- This cover closes the tool end of a 35 kV connector. It carries the earthed skin across the plug's back and earths the metal hexagon there.
- Datum: the plug's flat back, 72.5 mm across; heights outward.
- Connector arm: conductive rubber, 77.4 mm across with the plug in, ending 1.1 mm below the datum and straight for 25 mm or more.
- Hexagon: 25.4 mm across flats, 29 mm over its corners, from 10 to 17 mm high. Below it are a 22 mm neck and, up to 4 mm high, a 28 mm base.
- Removal: a straight pull of 50 to 200 N, dry, by a 10 mm hook on a stick. It goes back on the same way, and trapped air must not push it off.
- Room: 90 mm above the datum, 110 mm across.
- Flooded vaults, -40 to +65 C. 30,000 a year.

Conductive EPDM seals, stretches and earths in one moulding.

The skirt has a 75.5 mm bore, 1.9 mm tight on the arm, and a 4 mm wall. It overlaps the arm by 25 mm. Two grooves run the full 26 mm of its bore, so air gets out until the cap seats on the plug's back, and in again as soon as it lifts.

Inside, a boss with a 2.5 mm wall goes over the hexagon. Its lip opens to about 26 mm and snaps behind the 29 mm corners. The ramp above the lip rests on those corners, which earths the metal. The floor stays 1.5 mm clear of the hexagon, so the cap can seat on the plug's back. A hollow ring round the boss lets it spread, both on the hexagon and when it leaves the mould's pin.

The eye is a web 10 mm thick with a 12.7 mm hole. It ends 52.5 mm above the datum, well inside the room. I estimate a dry pull of 100 to 170 N from grip and snap, to be tested.

The grooves run full length because of suction. The cap holds about 27 cm³ of air. With grooves of only 18 mm, the first 6 mm of a pull are still sealed and add 28 cm³: the pressure halves and holds the cap back with some 240 N, so the pull is about 340 to 410 N and misses the 200 N limit. The price is that the skirt itself doesn't seal, and water can stand in the grooves. The cap's seat on the plug's back must keep it off the hexagon, and the arm's own grip on the plug must keep it out of the connector. Both are to be tested under water.

CAD program (CadQuery, mm):

```python
"""Plug cap. x runs outward from the skirt's mouth; the plug's back, the brief's datum, is at x = 26."""

import math

import cadquery as cq

HEX_FROM = 10
HEX_TO = 17
HEX_CORNERS_D = 29
HEX_NECK_FROM = 8
CAP_D, CAP_SKIRT, CAP_CROWN, CAP_L = 83.5, 26, 52, 78.5
CAP_CONE_R, CAP_CROWN_R = 36.5, 23.5
CAP_EYE_AT, CAP_EYE_R, CAP_EYE_HOLE, CAP_EYE_T = 61.5, 20, 12.7, 10
CAP_BORE = 75.5  # the plug stretches the cuff under it to 77.4
BOSS_MOUTH_D, BOSS_LIP_D, BOSS_T, BOSS_CLEAR = 29.5, 26, 2.5, 1.5
VENT_D, VENT_L = 3, CAP_SKIRT  # shorter grooves leave the skirt sealed, and suction then holds the cap on


def section(*corners):
    """A sketch for the XZ plane; a corner is (x, z), or (x, z, radius) if it is rounded."""
    points = [corner[:2] for corner in corners]
    sketch = cq.Sketch().polygon(points + points[:1])
    for x, z, radius in (corner for corner in corners if len(corner) == 3):
        sketch = sketch.reset().vertices(cq.selectors.NearestToPointSelector((x, z, 0))).fillet(radius)
    return sketch.reset()


def pulling_eye(root_x, root_r, tip_x, tip_r, hole_x, hole_d, thickness):
    """The flat web by which a stick pulls a cap off."""
    # The flanks run from the root tangentially into the round nose
    nose_x = tip_x - tip_r
    reach = math.hypot(root_x - nose_x, root_r)
    angle = math.atan2(root_r, root_x - nose_x) - math.acos(tip_r / reach)
    x, z = nose_x + tip_r * math.cos(angle), tip_r * math.sin(angle)
    return (
        cq.Workplane("XZ")
        .moveTo(root_x, root_r)
        .lineTo(x, z)
        .threePointArc((tip_x, 0), (x, -z))
        .lineTo(root_x, -root_r)
        .close()
        .moveTo(hole_x, 0)
        .circle(hole_d / 2)
        .extrude(thickness / 2, both=True)
        .faces("|Y")
        .edges("not <X")
        .fillet(1.5)
    )


def plug_cap_room():
    skirt, pocket, floor = CAP_BORE / 2, HEX_CORNERS_D / 2, HEX_TO + BOSS_CLEAR
    inside = section((-CAP_SKIRT, 0), (-CAP_SKIRT, skirt + 2), (6 - CAP_SKIRT, skirt), (0, skirt), (0, skirt - 5),
                     (HEX_TO, pocket + 7, 1), (HEX_TO, pocket + BOSS_T + 0.3, 1), (BOSS_CLEAR, pocket + BOSS_T, 0.5),
                     (BOSS_CLEAR, BOSS_MOUTH_D / 2), (HEX_NECK_FROM, BOSS_LIP_D / 2, 3), (HEX_FROM + 3, pocket, 4),
                     (floor - BOSS_CLEAR, pocket), (floor, pocket - 2), (floor, 0))
    room = (
        cq.Workplane("XZ")
        .placeSketch(inside)
        .revolve(360, (0, 0, 0), (1, 0, 0))
        .translate((CAP_SKIRT, 0, 0))
    )
    # Two grooves let the air out until the cap seats, and in as soon as it lifts
    vents = (
        cq.Workplane("YZ")
        .pushPoints([(-CAP_BORE / 2, 0), (CAP_BORE / 2, 0)])
        .circle(VENT_D / 2)
        .extrude(VENT_L)
    )
    return room.union(vents)


r = CAP_D / 2
profile = section((0, 0), (0, r, 1), (CAP_SKIRT + 1, r, 3), (CAP_SKIRT + 3.5, CAP_CONE_R, 3),
                  (CAP_CROWN, CAP_CROWN_R, 3), (CAP_CROWN, 0))
cap = (
    cq.Workplane("XZ")
    .placeSketch(profile)
    .revolve(360, (0, 0, 0), (1, 0, 0))
    .union(pulling_eye(CAP_SKIRT, r - 0.5, CAP_L, CAP_EYE_R, CAP_EYE_AT, CAP_EYE_HOLE, CAP_EYE_T))
    .cut(plug_cap_room())
)

result = cap
```
